- 100,000 a year, one on each piston of a brake cylinder.
- Job: keep glycol brake fluid on the piston's inner side, at 10 MPa in service and 20 MPa at proof. Pressure comes from that side only.
- Piston's groove: floor 13 mm across, 5 mm wide. The wall on the pressure side is 17.5 mm across, with a cone leading up to it; the wall behind is 18.98 mm.
- Bore: honed iron, 19.05 mm, entered through a 20° mouth that opens to 20.1 mm.
- Motion: slides 5 mm with the piston. When the pressure is gone, a spring of only 7 to 12 N must still move it.
- Temperature -40 to 120 °C.

Pressure from one side only allows a U-ring, which the fluid itself tightens. EPDM bears glycol fluid and stretches over the 17.5 mm collar at fitting.

The free outer lip is 19.85 mm, 0.8 mm over the bore, and still enters the 20.1 mm mouth. The inner lip is 12.2 mm, 0.8 mm under the groove's floor. Both therefore touch before any pressure arrives.

The spring is weak, so the 1.8 mm heel is made 0.1 mm clear of both bore and groove floor. Without pressure only the lips rub. Under pressure the heel rests on the wall behind. The ring is 4.2 mm long, which leaves 0.8 mm of play in the groove.

It is compression moulded. The lips end in flats, and the mould parts there, so no flash lies on a sealing edge.

The model, in FreeCAD:

```python
"""Lip seal. A U-ring with both lips toward the fluid, at z = 0."""

import FreeCAD as App
import Part
from FreeCAD import Vector

BORE_D = 19.05
SEAL_GROOVE_D = 13
SEAL_L, SEAL_LIP, SEAL_SQUEEZE = 4.2, 1, 0.4  # the lips are drawn free
SEAL_HEEL, HEEL_PLAY = 1.8, 0.1  # the heel clears bore and groove, so that only the lips rub

inner, outer = SEAL_GROOVE_D - 2 * SEAL_SQUEEZE, BORE_D + 2 * SEAL_SQUEEZE
heel_in, heel_out = SEAL_GROOVE_D + 2 * HEEL_PLAY, BORE_D - 2 * HEEL_PLAY
root, edge = SEAL_L - SEAL_HEEL, 0.4

# corners of the half section (diameter, z)
corners = [
    (heel_in, SEAL_L),
    (heel_in, root),
    (inner, edge),
    (inner + edge, 0),
    (inner + 2 * SEAL_LIP, 0),
    (heel_in + 2 * SEAL_LIP, root),
    (heel_out - 2 * SEAL_LIP, root),
    (outer - 2 * SEAL_LIP, 0),
    (outer - edge, 0),
    (outer, edge),
    (heel_out, root),
    (heel_out, SEAL_L),
]

points = [Vector(d / 2, 0, z) for d, z in corners]
section = Part.Face(Part.makePolygon(points + points[:1]))
seal = section.revolve(Vector(0, 0, 0), Vector(0, 0, 1), 360)

# round the root between the lips
root_face = next(
    f for f in seal.Faces
    if isinstance(f.Surface, Part.Plane) and abs(f.CenterOfMass.z - root) < 1e-4
)
seal = seal.makeFillet(0.3, root_face.Edges)

result = seal
Part.show(result)
```
